On each flank of an underwater vehicle a thruster well opens through the plastic skin. Deck hands steady the vehicle there, so a hand-hold must bridge the opening near its top. It also ties the skin's two edges together.

Centre the bar on the opening and call that zero. The skin is 5 mm thick. Its outer face is flat from 315 to 480 mm on either side; nearer the middle it curves away into the well. Its back can be reached before the skin is fitted.

Design for a pull of 400 N at the middle, in any direction. The bar lives in sea water and sun, and must not snag the tether. One for each flank makes two a year.

A flat bar laid on the skin is enough, because the well behind it leaves room for the fingers. It is 800 mm long, so each end rests on the flat skin for 85 mm.

Two 6.6 mm holes at each end, at 345 and 385 mm, take M6 screws with nuts behind the skin. A pair resists twisting and spreads the pull over thin plastic, where a single screw would let the end turn.

The section is 20 × 10 mm. If the ends gave no stiffness at all, an outward pull would bend it with 400 × 690 / 4 = 69 N m, or 207 MPa on its weak axis with square edges. 6061-T6 yields at 276. A 6 mm bar would see 575 MPa.

At 10 mm it stands little above the skin, but a square end would be a 10 mm step that can catch a tether drawn along the flank, and sharp long edges can chafe it and cut a hand. So the outer edge of each end is bevelled 7 mm at 45°. The 22 mm tether meets that slope 11 × (1 − cos 45°) = 3.2 mm above the skin, just clear of the 3 mm step left below it. The four long edges are rounded to 2 mm and the rest deburred. The rounding raises the 207 MPa to 216, still below yield. The bar is sawn from stock, bevelled, rounded and drilled, with no bends.

The part in build123d (millimetres):

```python
"""Grab bar."""

from build123d import *

UP = (0, 0, 1)
ON_BASE = (Align.CENTER, Align.CENTER, Align.MIN)
CLEAR = {3: 3.4, 4: 4.5, 5: 5.5, 6: 6.6, 8: 9, 10: 11, 12: 13.5, 16: 17.5}
GRAB_SCREWS = (-385, -345, 345, 385)
GRAB_BEVEL, GRAB_EDGE_R = 7, 2  # on the outer edge of each end; on the four long edges. The rest is deburred


def spot(point, way=UP, x=None):
    """The place at a point whose z runs along way."""
    return Plane(Vector(*point), x_dir=x, z_dir=way).location


def pegs(points, d, length, way=UP, mode=Mode.ADD):
    with Locations(*[spot(p, way) for p in points]):
        Cylinder(d / 2, length, align=ON_BASE, mode=mode)


def holes(points, d, depth, way=UP):
    pegs(points, d, depth, way, Mode.SUBTRACT)


length = GRAB_SCREWS[-1] - GRAB_SCREWS[0] + 30
width = 20
t = 10
d = CLEAR[6]
points = [(y, 0) for y in GRAB_SCREWS]

with BuildPart() as bar:
    Box(length, width, t, align=ON_BASE)
    chamfer(bar.edges().group_by(Axis.Z)[-1].filter_by(Axis.Y), GRAB_BEVEL)  # lets the tether ride over the ends
    fillet(bar.edges().filter_by(Axis.X), GRAB_EDGE_R)
    if d:
        holes(points, d, t)

result = bar.part
```
